- The floor of a walking robot's body: it carries the electronics and holds six leg servos from below.
- Positions from the body's centre, x forward, y left.
- Servo axes: (±120, ±52), (0, ±102.5). Each servo has M2.5 lugs 15 mm to either side in x, 4 and 26 mm inboard, and between them a proud cover, 22 mm wide, to 31 mm inboard.
- M3 posts to the upper skin: (34, ±39), (−62, ±57); tail block: (−145.5, ±11).
- Power board, 82 × 92 mm, centred at (−31, 0), on 8 mm standoffs at x −68 and 6, y ±42; live pins underneath.
- Computer posts, M3: x −90 and 14, y ±46.
- Inertial unit, M3: (44, ±15), (90, 0).
- Leg cables need tying near (±127, ±8) and (7, ±58.5).
- A stalled leg puts 121 N outward and 105 N across on its hip, and twists it with 1.25 N m, this plate's half of the swing servo's torque.
- Sand and gravel below; five a year.

This plate is the base on which the body is built, so every unit's holes are cut in one laser pass and nothing is marked out by hand. It is 1.52 mm 6061-T6 sheet, polished.

The main choice is where to leave metal. Under the power board the sheet is closed from x = −80 to 18, 8 mm beyond the board at each end, so gravel can't strike the live pins from below. Three windows lighten the rest. A 12 mm bar between the two front ones carries the inertial unit's rear screws.

The standoffs are pressed into 4.2 mm holes, which leaves no screw heads under the board. Posts and inertial unit are screwed from below through 3.2 mm holes.

Round each servo the edge forms a fork with a 23 mm gap. One prong is 7 mm wide; the other has widened into the plate by the inner lug hole. There the narrow one keeps 6.5 mm²: its half of the 121 N outward gives 9 MPa, and 105 N across, 26 mm further out, together with the twist adds about 20 MPa. Paired 3.2 mm holes, 8 mm apart, take the cable ties.

The model, in FreeCAD:

```python
"""Bottom plate."""

import math

import FreeCAD as App
import Part
from FreeCAD import Vector

CORNER_X, CORNER_Y, MIDDLE_Y = 120, 52, 102.5
LEGS = {  # end (1 front), side (1 left); swing, lift and knee bend as it stands on its corner legs
    "left front": (1, 1, -6, -5, 64),
    "left middle": (0, 1, -20, 24, 104),
    "left rear": (-1, 1, 5, -15, 66),
    "right front": (1, -1, 8, 16, 98),
    "right middle": (0, -1, -15, 26, 124),
    "right rear": (-1, -1, 2, 2, 100),
}
THIN = 1.52
CLEAR = {2: 2.2, 2.5: 2.7, 3: 3.2, 4: 4.2}
LUG_ALONG, LUG_ACROSS = (4, 26), 15  # lug pattern
LUGS = [(-x, side * LUG_ACROSS) for x in LUG_ALONG for side in (1, -1)]
FORK_W, FORK_GAP, FORK_DEPTH, FORK_TIP = 37, 23, 31.5, 0.5
END_X, TAIL_X = CORNER_X + FORK_W / 2, -150
BODY_OUTLINE = [
    (END_X, CORNER_Y + FORK_TIP, 3), (CORNER_X - FORK_W / 2, CORNER_Y + FORK_TIP, 10), (76, 44, 50), (34, 44, 25),
    (FORK_W / 2, 64, 25), (FORK_W / 2, MIDDLE_Y + FORK_TIP, 3), (-FORK_W / 2, MIDDLE_Y + FORK_TIP, 3), (-FORK_W / 2, 78, 12),
    (FORK_W / 2 - CORNER_X, CORNER_Y + FORK_TIP, 20), (-END_X, CORNER_Y + FORK_TIP, 3), (-END_X, 21, 2), (TAIL_X, 21, 3),
]
FLOOR_WINDOWS = [[(-80, 36, 6), (-96, 36, 6)], [(38, 30, 6), (18, 36, 6)], [(84, 34, 8), (50, 34, 8)]]  # the belly is shut under the power board
BODY_POSTS = [(x, side * y) for x, y in ((-62, 57), (34, 39)) for side in (1, -1)]
TIE_SPAN = 8
FEED_TIE = (-44, 7)  # on the bottom plate, behind each swing servo
TAIL_AT = TAIL_X + 4.5
TAIL_SCREWS = [(TAIL_AT, side * 11) for side in (1, -1)]
COMPUTER_AT = -38
COMPUTER_HOLES = [(x, y) for x in (52, -52) for y in (46, -46)]
BOARD_AT = -31
STANDOFF_D = 4.2
BOARD_HOLES = [(x, y) for x in (37, -37) for y in (42, -42)]
INERTIAL_AT = 68
INERTIAL_HOLES = [(-24, 15), (-24, -15), (22, 0)]


def symmetric(half):
    """A slab that is symmetric about x, from the rounded corners of its left half."""
    corners = half + [(x, -y, r) for x, y, r in reversed(half)]
    points = [Vector(x, y, 0) for x, y, _ in corners]
    bends = []  # start, middle and end of each corner's arc
    for i, (_, _, r) in enumerate(corners):
        corner = points[i]
        before = (points[i - 1] - corner).normalize()
        after = (points[(i + 1) % len(points)] - corner).normalize()
        angle = before.getAngle(after) / 2
        reach = r / math.tan(angle)
        middle = corner + (before + after).normalize() * (r / math.sin(angle) - r)
        bends.append((corner + before * reach, middle, corner + after * reach))
    edges = []
    for i, (start, middle, end) in enumerate(bends):
        edges.append(Part.LineSegment(bends[i - 1][2], start).toShape())
        if corners[i][2] > 0:
            edges.append(Part.Arc(start, middle, end).toShape())
    return Part.Face(Part.Wire(edges)).extrude(Vector(0, 0, THIN))


def hole(x, y, d):
    return Part.makeCylinder(d / 2, THIN, Vector(x, y, 0))


def fork_cuts():
    """What a plate loses where it lies on a servo: the gap for the cover, and four lug holes."""
    gap = symmetric([
        (FORK_TIP + 1, FORK_GAP / 2 + 2, 0), (FORK_TIP - 1, FORK_GAP / 2, 0),  # lead-in
        (-FORK_DEPTH, FORK_GAP / 2, 3),
    ])
    return [gap] + [hole(x, y, CLEAR[2.5]) for x, y in LUGS]


def hip_seat(end, side):
    """Where a swing servo lies in the body: across it, nose outward."""
    return App.Placement(Vector(end * CORNER_X, side * (CORNER_Y if end else MIDDLE_Y), 0), App.Rotation(Vector(0, 0, 1), 90 * side))


def inner_flank(end, side):
    """The side of a swing servo that is plugged; the lead leaves the body on the other."""
    return -side if end < 0 else side


def feed_tie(end, side):
    """The two holes of a cable tie."""
    y = -inner_flank(end, side) * FEED_TIE[1]
    return [hole(FEED_TIE[0] + dx, y, CLEAR[3]) for dx in (-TIE_SPAN / 2, TIE_SPAN / 2)]


def body_blank():
    """The outline and the holes that top and bottom plate share."""
    cuts = []
    for leg in LEGS.values():
        seat = hip_seat(*leg[:2]).toMatrix()
        cuts += [cut.transformed(seat) for cut in fork_cuts()]
    cuts += [hole(x, y, CLEAR[3]) for x, y in BODY_POSTS + TAIL_SCREWS]
    return symmetric(BODY_OUTLINE).cut(cuts)


cuts = [symmetric(half) for half in FLOOR_WINDOWS]
for at, holes, d in ((COMPUTER_AT, COMPUTER_HOLES, CLEAR[3]), (INERTIAL_AT, INERTIAL_HOLES, CLEAR[3]), (BOARD_AT, BOARD_HOLES, STANDOFF_D)):
    cuts += [hole(at + x, y, d) for x, y in holes]
for leg in LEGS.values():
    seat = hip_seat(*leg[:2]).toMatrix()
    cuts += [tie.transformed(seat) for tie in feed_tie(*leg[:2])]
plate = body_blank().cut(cuts)

result = plate
Part.show(result)
```
